Each upper level of a serving robot is a frame that needs a flat floor, 800 a year, which carries 10 kg of dishes and lets staff see the level below. From the tray's centre, ledges in front and behind have upright faces at 167 mm and lips that reach in to 149 mm, 174 mm long and 4.5 mm below the rail's axis, with M4 threads at 70 mm to either side and 156 mm out. A 10 mm round rail runs round the sides: its centre line has 45 mm radii at corners 118 mm across and 175 mm out, then leans outward at 30° into a 270 mm bow that reaches 177 mm; the rail should stand a little above the floor as a rim, and hot plates and wet cloths are daily use.

It has to be clear, stiff and safe near food. Acrylic is half as heavy as glass and doesn't splinter as finely, and a laser cuts the curved outline with a clean edge and no tool.

The lips leave a free span of 298 mm. With 98 N in the middle, 6 mm sheet sags about 3 mm and sees some 4 MPa. At 3 mm thickness it would sag eight times as much. On the lips, 6 mm also puts the surface 3.5 mm below the rail's top, which gives the rim.

The pane is 328 mm front to back and 343 mm across. It stays 3 mm off the ledges and 0.5 mm off the rail.

Acrylic grows more than metal when hot plates stand on it, about 0.7 mm over the 312 mm between front and rear screws if it warms by 30 °C and the frame stays cool. The M4 screws therefore pass 5.5 mm holes, so the pane can move and doesn't crack at its edge.

The part in CadQuery (millimetres):

```python
"""Tray pane. Its underside is z = 0 and lies on the lips, 4.5 below the rail's axis."""

from math import radians, tan
import cadquery as cq

CLEAR = {2: 2.4, 3: 3.4, 4: 4.5, 5: 5.5, 6: 6.6, 10: 11}  # clearance holes, ISO 273 medium
LINER_FRONT = -206
LINER_REAR = 160
RAIL_D = 10
PANE_T = 6
LEDGE_T = 16
RAIL_SPAN = LINER_REAR - LINER_FRONT - LEDGE_T
RAIL_CORNER_X = 118
RAIL_CORNER_R = 45
RAIL_BOW_R = 270
RAIL_LEAN = 30
PANE_GAP, PANE_SCREW_X, PANE_SCREW_IN = 3, 70, 11
RAIL_INSET = RAIL_D / 2 + 0.5  # from the rail's centre line to the pane's edge


def tray_corners():
    """Corners (x, y) of a rail's centre line."""
    y = RAIL_SPAN / 2
    return [(RAIL_CORNER_X, -y), (RAIL_CORNER_X + y * tan(radians(RAIL_LEAN)), 0), (RAIL_CORNER_X, y)]


pane = (
    cq.Workplane("XY")
    .polyline(tray_corners() + [(-x, -y) for x, y in tray_corners()])
    .close()
    .offset2D(-RAIL_INSET)
    .extrude(PANE_T)
    .edges("|Z")
    .edges("<Y or >Y")
    .fillet(RAIL_CORNER_R - RAIL_INSET)
    .edges("|Z")
    .edges("<X or >X")
    .fillet(RAIL_BOW_R - RAIL_INSET)
)
pane = pane.intersect(
    cq.Workplane("XY").box(500, RAIL_SPAN - LEDGE_T - 2 * PANE_GAP, PANE_T, centered=(True, True, False))
)
pane = (
    pane.faces(">Z")
    .workplane(origin=(0, 0, 0))
    .rarray(2 * PANE_SCREW_X, RAIL_SPAN - LEDGE_T - 2 * PANE_SCREW_IN, 2, 2)
    .hole(CLEAR[5])
)

result = pane
```
